Design the moving half of a small spectacle hinge, which connects a flat temple strip to the front. Datum: the hinge axis at mid-height; x outward, y back along the open temple.

- The front has a slot 0.8 mm high, centred on z = 0, with its floor at x = 1.6. Lobes 2.8 mm across lie above and below it. A 1.4 mm screw runs along the axis and draws the lobes together onto this piece.
- The temple's inner face is at x = 2.5. The strip is 0.8 mm thick and 3.2 mm high, and starts at y = 0. It has a round-ended slot, 2.4 x 1.2 mm, centred at y = 2.2, and a window from y = 7.
- The strip's end, not this piece, must meet the front's stop at y = 0. The temple's open angle must be true within 1°.
- It swings by 86° and turns with light friction.
- A 1 N push at the ear, 100 mm behind the axis, may act sideways or upward.
- Sweat; gold colour. 100,000 a year.

Twist governs this piece. An upward 1 N puts 100 N·mm into a lobe 0.77 mm thick and about 2.5 mm wide beside the foot. That gives about 250 MPa in shear, equal to some 430 MPa in tension, and more in the inner corner. Stainless 420 at 34 HRC yields at about 900 MPa. The corner still needs a load test.

The piece is metal injection moulded and hardened, and its lobe is then ground to leave 0.03 mm of play in the slot. The hole is 1.5 mm, so the screw turns freely.

A foot 5 mm long, 2.2 mm high and 0.9 mm thick lies on the temple for laser welding. It starts 0.1 mm behind the strip's end, so the strip reaches the stop first. A 2.35 x 1.15 mm peg fills the strip's slot. Its 0.025 mm of play at each end, about 2.85 mm from the axis, allows 0.5° of error. The hole adds to this: when the head presses the temple outward, the knuckle slides back 0.05 mm on the screw, which opens it 1.0° further. Together that is 1.5°, which misses the 1° allowed by 0.5°. The welding jig must therefore push the strip forward on the peg as far as it goes. That leaves 0.05 - 0.025 = 0.025 mm, or 0.5°. Gold plating follows welding.

The part in CadQuery (millimetres):

```python
"""Knuckle."""

import cadquery as cq

WIDTH = 136
END_H = 2.2
HINGE_X = 64.7
BARREL_D = 2.8
MIDDLE_LOBE = 0.8
LOBE_PLAY = 0.03
FOOT_L, FOOT_T, FOOT_SETBACK = 5, 0.9, 0.1
PEG_AT, PEG_L = 2.2, 2.4  # the knuckle's peg in its slot in the temple sets the open stop
TEMPLE_T = 0.8
WINDOW_W = 1.2
WELD_PLAY = 0.05
HINGE_SCREW = dict(d=1.4, pitch=0.3, length=3, head=2, high=0.8, slot=0.35, clear=1.5, grams=0.046)
SOLE = WIDTH / 2 - TEMPLE_T - HINGE_X


def make_knuckle_blank(stock=0):
    """The hinge's middle lobe, on a foot that lies on the temple's inner face; its peg fills the temple's slot."""
    foot = (
        cq.Workplane("XY", origin=(SOLE - FOOT_T, FOOT_SETBACK, 0))
        .box(FOOT_T, FOOT_L, END_H, centered=(False, False, True))
        .edges("|Z").edges("<X").edges(">Y")
        .fillet(FOOT_T / 2)
    )
    lobe_h = (MIDDLE_LOBE - LOBE_PLAY) / 2 + stock
    web = (
        cq.Workplane("XY")
        .polyline([(0, FOOT_SETBACK), (SOLE, FOOT_SETBACK), (SOLE, BARREL_D), (SOLE - FOOT_T, BARREL_D), (0, BARREL_D / 2)])
        .close()
        .extrude(lobe_h, both=True)
    )
    barrel = cq.Workplane("XY").circle(BARREL_D / 2).extrude(lobe_h, both=True)
    peg = (
        cq.Workplane("YZ", origin=(SOLE, 0, 0))
        .center(PEG_AT, 0)
        .slot2D(PEG_L - WELD_PLAY, WINDOW_W - WELD_PLAY)
        .extrude(TEMPLE_T)
    )
    return foot.union(web).union(barrel).union(peg)


screw_hole = cq.Workplane("XY").circle(HINGE_SCREW["clear"] / 2).extrude(END_H, both=True)
knuckle = make_knuckle_blank().cut(screw_hole)

result = knuckle
```
